Two kilograms of petals rest on this flap, which closes a drone's hopper from below and drops 80° to release them. From the hinge axis, the hinge's leaf lies 0.7 mm below it and reaches out 16 mm; a 14 mm square drive tube sits on the flap, centred 11 mm out, fixed at -176, -112, -44, 44, 140 and 176 mm along the axis and by the drive's M3 screws at 95.5 and 105.5 mm; four ribs are fixed 40, 84 and 126 mm out, at ±59 and ±188 mm along. The outlet's far wall stands 137 mm out and ends 3.3 mm above the axis, the floor's underside is 1.5 mm above it, with an opening 164 mm by 390 mm, and the ground is 20.5 mm below; 120 flaps a year.

Tube and ribs carry the load, so the skin can be light: 0.6 mm 5052, laser-cut with three bends.

The hard part is sealing a gap that changes as the flap sags. Petals can creep under the outlet's far wall, so the sheet runs on to 151 mm and turns up there in a 17 mm lip at 55°. The lip rises past the wall's lower edge and catches them, even when the flap hangs a little low. Its tip swings on a 162 mm radius, inside the opening's 164 mm.

At the ends the sheet reaches 214 mm either side of the middle and so laps 19 mm under the floor. Those edges turn down 6 mm, which stiffens them and still clears the ground. The up-turned lip is only 388 mm long, to pass the 390 mm opening.

The part in CadQuery (millimetres):

```python
"""Flap, shut. The origin is on the ground under the hopper's middle; the hinge axis runs along y at x = -82, z = 20.5, and +x is out from it."""

import math
import cadquery as cq

M3_CLEAR = 3.2
RIVET_HOLE = 3.1
FLOOR_Z = 22
OUTLET_Y = 195
SIDE_SCREWS_Y = (-130, 0, 130)
LEAF_T = 0.8
KNUCKLE_D = 3
FLAP_AXIS = (-82, FLOOR_Z - KNUCKLE_D / 2)
FLAP_T, FLAP_X, FLAP_Y, FLAP_LIP = 0.6, 69, 214, 6
FLAP_TOP = FLOOR_Z - KNUCKLE_D + LEAF_T + FLAP_T
TRAY_Y, TRAY_LIP, TRAY_ANGLE = OUTLET_Y - 1, 17, 55
TORQUE_TUBE, TORQUE_X = 14, FLAP_AXIS[0] + 11
RIB_X = TORQUE_X + TORQUE_TUBE / 2
RIB_Y = (65, TRAY_Y)
RIB_RIVET_Y = 6
RIB_RIVETS_X = (22, 66, 108)
FLAP_RIVETS = (-176, -112, -44, 44, 140, 176)
STAND_Y = SIDE_SCREWS_Y[-1]
STAND_T = 6
SERVO_TAB_Y = STAND_Y + STAND_T / 2
SERVO_FACE_Y = SERVO_TAB_Y - 8
LINK_Y = SERVO_FACE_Y - 6.5
BALL_L = 10
HORN_Y = LINK_Y - BALL_L
HORN_W = 16
HORN_SCREWS = (HORN_Y - 3, HORN_Y - HORN_W + 3)


def sin(a):
    return math.sin(math.radians(a))


def cos(a):
    return math.cos(math.radians(a))


def polar(r, a, about=(0, 0)):
    return about[0] + r * cos(a), about[1] + r * sin(a)


def bent(points, t, r):
    """Section of a bent sheet: t thick to the left of the line through the points, inside radius r."""
    line = [cq.Vector(*p) for p in points]
    ways = [(b - a).normalized() for a, b in zip(line, line[1:])]
    lefts = [cq.Vector(-w.y, w.x) for w in ways]
    mitres = [lefts[0], *[(a + b) * (1 / (1 + a.dot(b))) for a, b in zip(lefts, lefts[1:])], lefts[-1]]
    other = [p + m * t for p, m in zip(line, mitres)]
    section = cq.Sketch().polygon([p.toTuple() for p in (*line, *reversed(other), line[0])])
    for k in range(1, len(line) - 1):
        inner, outer = (other[k], line[k]) if ways[k - 1].cross(ways[k]).z > 0 else (line[k], other[k])
        for corner, radius in ((inner, r), (outer, r + t)):
            section = section.reset().vertices(cq.selectors.NearestToPointSelector(corner.toTuple())).fillet(radius)
    return section.reset()


RIB_FOOT_RIVETS = [
    (RIB_X + x, hand * (RIB_RIVET_Y - y)) for hand in (1, -1) for y in RIB_Y for x in RIB_RIVETS_X
]

low, left = FLAP_TOP - FLAP_LIP, FLAP_AXIS[0] + KNUCKLE_D / 2 + 0.7
start, end, edge = left + 8, FLAP_X - 2.5, (FLAP_X, FLAP_TOP)

tray = (
    cq.Workplane("XZ")
    .placeSketch(bent([polar(TRAY_LIP, TRAY_ANGLE, edge), edge, (left, FLAP_TOP)], FLAP_T, FLAP_T))
    .extrude(TRAY_Y, both=True)
)
wings = (
    cq.Workplane("YZ", origin=(start, 0, 0))
    .placeSketch(bent([(FLAP_Y, low), (FLAP_Y, FLAP_TOP), (-FLAP_Y, FLAP_TOP), (-FLAP_Y, low)], FLAP_T, FLAP_T))
    .extrude(end - start)
)
flap = (
    tray.union(wings)
    .copyWorkplane(cq.Workplane("XY", origin=(0, 0, FLAP_TOP)))
    .pushPoints([(TORQUE_X, y) for y in HORN_SCREWS])
    .hole(M3_CLEAR)
    .pushPoints([(TORQUE_X, y) for y in FLAP_RIVETS] + RIB_FOOT_RIVETS)
    .hole(RIVET_HOLE)
)

result = flap
```
